The carriage of a heavy lift is a plate that runs on guide blocks, and an upright web behind each line of blocks stiffens it. Heights count from the turning axis, depths back from the plate. The blocks sit at −130 and +330 mm, and each pushes or pulls with 39 kN. A neck bolted to the plate's front bears on it down to −60. Between the two webs a shelf 25 mm thick and 175 deep, its underside at +250, carries the lifting nut; each web takes half of its 41 kN. On one side a bracket for hanging cables is held to the web's back edge by two M8 screws, at −58 and −85. The plate itself runs from −210 to +420. The machines need 120 webs a year.

Two places set the outline. At the shelf the web is 175 mm deep, the shelf's full depth, and continues 25 mm below and above it, so that the shelf's end is welded along its whole length.

Below that, the bending peaks where the neck ends: 39 kN × 70 mm = 2.7 kN m. The web is 100 mm deep there and 20 thick, a section modulus of 33,300 mm³, so it sees 82 MPa even without the plate's help. The upper M8 hole, at −58, cuts into the back edge just there: it leaves about 25,500 mm³ and raises the stress to 107 MPa, still under a third of the 345 MPa at which S355 of this thickness yields. From −100 down the bending fades, and the web tapers to 40 mm; at the top it ends at 25.

It runs from −200 to +410, behind both blocks and 10 mm short of the plate's ends, which leaves room for weld. S355 plate is laser-cut to this outline. The straight back edge at the waist takes two blind M8 threads, 18 mm deep, for the cable bracket.

CAD program (CadQuery, mm):

```python
"""Carriage web, built flat: y is the height from the turning axis, -x the depth back from the plate."""

import cadquery as cq

PITCH = {5: 0.8, 6: 1.0, 8: 1.25, 10: 1.5, 12: 1.75, 14: 2.0, 16: 2.0, 20: 2.5}
RAIL_Y = 132
SHELF_Z, SHELF_T, SHELF_L = 250, 25, 175
WEB_T, WEB_FROM, WEB_TO, WEB_TIP, WEB_FOOT = 20, -200, 410, 25, 40  # the webs back all four blocks
WEB_WAIST, WAIST_FROM, WAIST_TO = 100, -100, 120
ARM_Y = 122
ARM_SCREWS, ARM_THREAD = [(RAIL_Y - ARM_Y, z) for z in (-58, -85)], 18  # across from the cable bracket's middle, height from the turning axis


def blind_threads(plane, d, points, depth):
    """The thread to depth, and the tap drill three pitches further."""
    threads = plane.pushPoints(points).circle(d / 2).extrude(depth)
    drills = plane.pushPoints(points).circle((d - PITCH[d]) / 2).extrude(depth + 3 * PITCH[d])
    return threads.union(drills)


web = (
    cq.Workplane("XY")
    .polyline([(0, WEB_FROM), (0, WEB_TO), (-WEB_TIP, WEB_TO), (-SHELF_L, SHELF_Z + 2 * SHELF_T), (-SHELF_L, SHELF_Z - SHELF_T),
               (-WEB_WAIST, WAIST_TO), (-WEB_WAIST, WAIST_FROM), (-WEB_FOOT, WEB_FROM)])
    .close()
    .extrude(WEB_T)
)
waist = cq.Workplane("YZ", origin=(-WEB_WAIST, 0, WEB_T / 2))
web = web.cut(blind_threads(waist, 8, [(z, 0) for _, z in ARM_SCREWS], ARM_THREAD))

result = web
```
